The top plate of a magnetic stirrer is yours. Vessels up to 131 mm across stand on it, 30 N in all, and users look through it at a picture beneath.

Heights are from the plate's underside. It lies on a flat rim whose nominal outline is a disc of 67.5 mm radius with a nose of 83.5 mm radius, flanks 59.2 mm off the axis, closing at 12°, 18 mm coves between disc and flanks, and 3 mm corners at the nose. Drive magnets lie 2.5 mm below it, and the vessel may stand at most 7 mm above them. Touch sensors work through the nose.

A soft frame comes up from below; the tip of its lip closes at 2.4 mm on that outline, and must hold the plate when turned over. Behind the lip stand 36 ribs, evenly spaced along a line 1.5 mm inside the outline, its nose corners rounded to 5.5 mm, with the rear midway between two. The second rib from the rear on each side, and every third after it, has a barb that grips the housing; the lip must hook on the plate at ribs without one. Four lugs, 0.8 mm high, stand 0.4 mm outside the outline, a ninth and a third of the way round from the rear on each side. Users wipe it with ethanol.

Clear, flat, scratch-resistant and indifferent to ethanol: that is glass. The magnets allow 4.5 mm; I use 3 mm float sheet. Carried only at its rim it sags 0.04 mm under 30 N at the centre, with about 5 MPa of bending stress if the load sits on a 20 mm spot. Toughening is for knocks from glassware. It comes after cutting and grinding, as toughened glass can't be cut.

The edge stands 0.3 mm outside the outline, so the lip is stretched on to it. A plain edge would hold only by friction, so eight shallow ears stand a further 0.6 mm out. The upper bevel, 30° from vertical, runs on over them and gives the lip a slope to hook over. A second bevel below, 0.6 mm wide, spreads the lip as the frame comes up. The ears blend in with 6 mm radii that a small grinding wheel can follow, and there are no holes.

CAD program (FreeCAD, mm):

```python
"""Glass plate."""

import FreeCAD as App
import Part
from FreeCAD import Vector
from math import acos, cos, pi, radians, sin, tan

FLANK_ANGLE = 12
GLASS = (67.5, 83.5, 59.2, 3, 18)  # its top face
SEAM = (*GLASS[:3], 7, GLASS[4])  # the same with rounder nose corners; the line of the frame's ribs lies BASE_OUT inside it
GLASS_T = 3
BEVEL, LEAD_IN, BEVEL_ANGLE = 0.3, 0.6, 30  # the glass widens by BEVEL below its top face; its lower bevel leads in the frame's lip
EAR_OUT, EAR_R, EAR_BLEND_R = 0.6, 3, 6  # the upper bevel runs on over eight shallow ears, which the lip hooks over
DISC_EARS, NOSE_EARS = (2.5, 6.5, 9.5), (15.5,)  # on either side, in pitches of the frame's ribs, each at a rib without a barb
RIBS = 36
BASE_OUT = 1.5


def polar(radius, angle):
    """A point at an angle from the rear, counterclockwise."""
    return Vector(-radius * sin(angle), radius * cos(angle), 0)


def ear(size, angle):
    """Ends and midpoints of the arcs of an ear and its blends, on a round of this radius."""
    reach, blend = size + EAR_OUT - EAR_R, size + EAR_BLEND_R
    apart = EAR_R + EAR_BLEND_R
    lean = acos((reach**2 + blend**2 - apart**2) / (2 * reach * blend))
    centre = polar(reach, angle)
    sides = []
    for a in (angle - lean, angle + lean):
        blend_centre = polar(blend, a)
        foot = polar(size, a)
        top = centre + (blend_centre - centre) * (EAR_R / apart)
        middle = blend_centre + (foot + top - blend_centre * 2).normalize() * EAR_BLEND_R
        sides.append([foot, middle, top])
    return sides[0] + [polar(size + EAR_OUT, angle)] + sides[1][::-1]


def plan(outline, inset=0, disc_ears=(), nose_ears=()):
    disc, nose, flank, corner = (size - inset for size in outline[:4])
    blend = outline[4] + inset
    normal = radians(90 + FLANK_ANGLE)
    disc_end = normal + acos((flank + blend) / (disc + blend))
    nose_start = normal + acos((flank - corner) / (nose - corner))
    blend_centre = polar(disc + blend, disc_end)
    corner_centre = polar(nose - corner, nose_start)
    flank_start = blend_centre - polar(blend, normal)
    flank_end = corner_centre + polar(corner, normal)

    # one side from rear to nose: midpoints of the edges, with their ends in between
    points = [polar(disc, 0)]
    for angle, after in zip(disc_ears, [*disc_ears[1:], disc_end]):
        points += ear(disc, angle) + [polar(disc, (angle + after) / 2)]
    points += [
        polar(disc, disc_end),
        blend_centre - polar(blend, (normal + disc_end) / 2),
        flank_start,
        (flank_start + flank_end) * 0.5,
        flank_end,
        corner_centre + polar(corner, (normal + nose_start) / 2),
        polar(nose, nose_start),
    ]
    for before, angle in zip([nose_start, *nose_ears], nose_ears):
        points += [polar(nose, (before + angle) / 2)] + ear(nose, angle)
    points.append(polar(nose, pi))
    points += [Vector(-p.x, p.y, 0) for p in points[-2:0:-1]]

    edges = []
    for i in range(0, len(points), 2):
        start, middle, end = points[i - 1], points[i], points[i + 1]
        if abs((end - start).cross(middle - start).z) < 1e-6:
            edges.append(Part.LineSegment(start, end).toShape())
        else:
            edges.append(Part.Arc(start, middle, end).toShape())
    return Part.Face(Part.Wire(edges))


def glass_plan():
    # the ears are placed along the line of the frame's ribs
    pitch = plan(SEAM, BASE_OUT).OuterWire.Length / RIBS
    disc_ears = [k * pitch / (SEAM[0] - BASE_OUT) for k in DISC_EARS]
    nose_ears = [pi - (RIBS / 2 - k) * pitch / (SEAM[1] - BASE_OUT) for k in NOSE_EARS]
    return plan(GLASS, -BEVEL, disc_ears, nose_ears)


slope = tan(radians(BEVEL_ANGLE))

glass = glass_plan().extrude(Vector(0, 0, GLASS_T))
lower = [e for e in glass.Edges if e.BoundBox.ZMax < 0.01]
glass = glass.makeChamfer(LEAD_IN / slope, LEAD_IN, lower)

# the upper bevel, wide enough to run out over the ears
width = BEVEL + 2 * EAR_OUT
bevelled = plan(GLASS, -width).extrude(Vector(0, 0, GLASS_T))
upper = [e for e in bevelled.Edges if e.BoundBox.ZMin > GLASS_T - 0.01]
bevelled = bevelled.makeChamfer(width / slope, width, upper)

result = glass.common(bevelled)
Part.show(result)
```
